An indoor vending kiosk has a barrel-shaped roof that only has to look smooth, keep dust out and bear being wiped. This part is its curved cover. From the arch's axis, the flat top that it stands on is 322 mm up. At the back it lies on a gable and at the front on a rim, both cut to a radius of 609. The rim's front face and the rear face of the cornice, which the flat top belongs to, are 914 apart. 300 are needed a year, painted pink to match the cornice; the cabinet below is light blue.

With no load but a cleaning hand, the curve itself gives enough stiffness, so 1 mm DC01 will do. It bends over gable and rim at an inside radius of 609 and so measures 610 outside.

The arch ends where it meets the flat top: acos(322 / 609) = 58.1° on each side, 116.2° in all. Flat, that is about 1,236 x 914 mm, which comes out of a sheet 1,250 wide without a joint across the show face.

The blank is cut by laser and rolled to one constant radius. That needs no tool of its own. The cover has no holes or folds, since gable and rim give it welding edges at both ends.

The part in build123d (millimetres):

```python
"""Roof skin. The arch's axis is z and +y is up; the front edge lies at z = 0, the back edge at z = -914."""

import math
from build123d import *

DOWN = (0, 0, -1)
CORNICE_REAR = 474
ROOF_BASE, ROOF_R, ROOF_Z, ROOF_T, ROOF_FRONT = 1672, 610, 1350, 1, -440


def polar(r, angle):
    return r * math.cos(math.radians(angle)), r * math.sin(math.radians(angle))


def arch_angle(inner):
    return 2 * math.degrees(math.acos((ROOF_BASE - ROOF_Z) / inner))


outer = ROOF_R
t = ROOF_T
length = CORNICE_REAR - ROOF_FRONT

with BuildPart() as skin:
    with BuildSketch():
        with BuildLine():
            start = 90 - arch_angle(outer - t) / 2
            for r in (outer, outer - t):
                ThreePointArc(polar(r, start), (0, r), polar(r, 180 - start))
            for a in (start, 180 - start):
                Line(polar(outer - t, a), polar(outer, a))
        make_face()
    extrude(amount=length, dir=DOWN)

result = skin.part
```
